Sweeping surface for the main roller of a robot vacuum, 100,000 a year. It has to loosen dust from rugs and hard floors and bring it to the middle, where the air is drawn off through a mouth 60 mm wide.
- Sit permanently on an ABS core 170 mm long, which tapers from 20.4 mm diameter at the bearing end to 17.1 mm at the drive end.
- Reach the floor, 20 mm below the roller's axis.
- Turn inside a cover of 21.5 mm radius at 1,300 rpm, always anticlockwise as seen from the drive end.
- Yield to cables and fringes; the drive gives 0.25 N m at peak.
- Run quietly on hard floors.
- Withstand grit, hair and damp.

Soft TPE is moulded straight over the core, so there is no glue line to peel. A closed sleeve of 11.4 mm radius carries four blades. Since the core tapers, the sleeve grows from 1.2 mm thick at the bearing end to 2.8 mm at the drive end.

Each blade stands 8.6 mm above the sleeve and thins from 1.8 mm at the core to 1.1 mm at its edge. A push at the edge then bends the blade almost as sharply at half its height as at the root, so it leans over an obstacle as a whole instead of hinging at its foot. The tips run at a radius of just under 20 mm, which touches the floor and leaves 1.5 mm to the cover.

The blades form a chevron: their ends lead the middle by 40°. Dirt and hair are pushed inward to the air mouth, and each blade meets the floor progressively instead of slapping down along 170 mm at once. The mould parts in four segments along the blades, because a two-part mould couldn't release the twist.

The part in build123d (millimetres):

```python
"""Roller blades. Soft chevron blades on a sleeve, moulded over the core. Their ends lead, and sweep dirt and hair toward the air mouth in the middle. The roller's axis is z, from the bearing end at 0 to the drive end."""

import math
from build123d import *

def lean(height, angle):
    return height * math.tan(math.radians(angle))


ROLLER_L = 170
ROLLER_R = 20
BLADES = 4
BLADE_TWIST = -40
CORE_R = 10.2


def outline(points):
    """A polygon; a third number rounds that corner."""
    corners = [tuple(p[:2]) for p in points]
    turning = sum(a[0] * b[1] - a[1] * b[0] for a, b in zip(corners, corners[1:] + corners[:1]))
    with BuildSketch() as s:
        Polygon(*corners[:: 1 if turning > 0 else -1], align=None)
        for p in points:
            if len(p) > 2:
                fillet(s.vertices().sort_by_distance((p[0], p[1], 0))[0], p[2])
    return s.sketch


def turned(points):
    """A profile (radius, z) revolved about z."""
    with BuildPart() as p:
        revolve(Plane.XZ * outline(points), Axis.Z)
    return p.part


CORE_END = CORE_R - lean(ROLLER_L, 0.55)

with BuildSketch() as section:
    Circle(CORE_R + 1.2)
    with PolarLocations(0, BLADES, 45 - BLADE_TWIST / 2):
        add(outline([(CORE_R, -0.9), (ROLLER_R - 0.02, -0.55), (ROLLER_R - 0.02, 0.55), (CORE_R, 0.9)]))
with BuildPart() as p:
    add(Solid.extrude_linear_with_rotation(section.face(), (0, 0, 0), (0, 0, ROLLER_L / 2), BLADE_TWIST))
    mirror(about=Plane.XY.offset(ROLLER_L / 2))
    add(turned([(0, 0), (CORE_R, 0), (CORE_END, ROLLER_L), (0, ROLLER_L)]), mode=Mode.SUBTRACT)

result = p.part
```
